- It passes a crank's motion to the top of a rocking leg in a walking robot; four per robot.
- It runs on two parallel plastic spigots, 64.3 mm apart, each 6 mm across.
- On the leg, the spigot is 3.4 mm long between an 8 mm shoulder and a 10 mm washer. The link must keep about 0.4 mm of play there.
- On the crank a second link like it runs beside it, with 3.5 mm from inner face to inner face.
- The crank turns at 23 rpm, and the link swings to and fro once a turn.
- Push or pull: about 15 N at worst, when a hand leans on the robot.
- No lubrication; dry use; 80,000 a year.

The load is small and the shape flat, so 3 mm plywood does it, routed and left in its sheet. The thickness gives the 0.4 mm of play on the leg's spigot and leaves 0.5 mm to the neighbouring link on the crank.

Both holes are 6.3 mm, loose on the 6 mm spigots, so the link can go on either way round. The ends are 13 mm discs: they leave 3.3 mm of wood round each hole and reach past the 10 mm washers. Between them the bar narrows to 9.5 mm, with the cutter's 1.3 mm radius at each neck.

Pushed endwise, a bar of 9.5 × 3 mm over 64.3 mm buckles at about 250 N, even if the plywood's stiffness is only 5 GPa. That is far above the 15 N.

The model, in CadQuery:

```python
"""Drive link."""

import cadquery as cq

PLY = 3
CUTTER_R = 1.3  # inside corners keep the router's radius
DRIVE_L = 64.3
LINK_W, LINK_END_D = 9.5, 13
RUN_HOLE = 6.3


def necks(bar, width):
    """The corners where a bar of that width runs into its round ends."""
    return bar.edges("|Z").filter(lambda e: abs(abs(e.Center().y) - width / 2) < 0.01)


length = DRIVE_L
ends = [(0, 0), (length, 0)]

bar = (
    cq.Workplane("XY")
    .box(length, LINK_W, PLY, centered=(False, True, False))
    .union(cq.Workplane("XY").pushPoints(ends).circle(LINK_END_D / 2).extrude(PLY))
)
bar = necks(bar, LINK_W).fillet(CUTTER_R)
bar = bar.faces(">Z").workplane(origin=(0, 0, PLY)).pushPoints(ends).hole(RUN_HOLE)

result = bar
```
